A gas probe sits on top of a robot's fog head. Its lead has to come down through the wet inside of the head and stay dry.

Heights from the top of the head's floor:
- Floor: polypropylene, with an 8 mm hole for the 3 mm lead.
- Cap: its underside is at 49 mm, with a 12.5 mm hole in line with the floor's.
- Between the part and the cap lies a flat FKM seal, 12.2 × 20 mm and 2 mm thick, to be squeezed by a fifth.
- The probe is 12 mm across and enters from above. It reaches down to 23 mm, has an M12 × 1 thread down to 33 mm, and must be held by this part, so that tightening it clamps the cap.
- Peroxide fog and condensate all round. 100 a year.

The seal fixes the length. Squeezed to 1.6 mm under a cap at 49 mm, it leaves 47.4 mm.

I turn the tube from PP, the floor's own material, so that it can be hot-air welded there without glue or a second seal. PP also stands peroxide.

The outside is 20 mm, to match the seal, so its whole ring is pressed. The upper 32 mm are threaded M12 × 1. The probe reaches 24.4 mm into the tube, so it can't bottom before the seal is tight, and about 14 mm of its thread engage. That length suits a fine thread in soft plastic. The wall round the thread is 4 mm.

The probe in the brief can't enter that thread. Its lowest 10 mm, from 23 to 33 mm, are plain and 12 mm across, and the tube's thread is only 10.9 mm wide inside, so they are 1.1 mm too thick. A wider thread would let them by, but would no longer hold the probe. So I ask the probe's designer to order it with that end turned down to 10.5 mm, which passes with 0.4 mm to spare and leaves the engaged thread as long as it is. The tube is drawn for that probe, and none should be made until the probe is settled.

Below the thread an 11 mm bore takes the lead on to the floor's hole. Screwing the probe in pulls the cap down onto the seal, so no other fastener is needed here.

CAD program (CadQuery, mm):

```python
"""Probe tube."""

import cadquery as cq

SHELL = 3
HEAD_Z = 1392
HEAD_TOP = 1459
HEAD_FLOOR_T = 15
PROBE_TUBE_D = 20
PROBE_THREAD = 32
SEAL_FIT = 1.6

PROBE_TUBE_L = HEAD_TOP - SHELL - HEAD_Z - HEAD_FLOOR_T - SEAL_FIT

result = (
    cq.Workplane("XY")
    .circle(PROBE_TUBE_D / 2)
    .circle(11 / 2)
    .extrude(PROBE_TUBE_L)
    .cut(
        cq.Workplane("XY", origin=(0, 0, PROBE_TUBE_L - PROBE_THREAD))
        .circle(12 / 2)
        .extrude(PROBE_THREAD)  # M12 x 1
    )
)
```
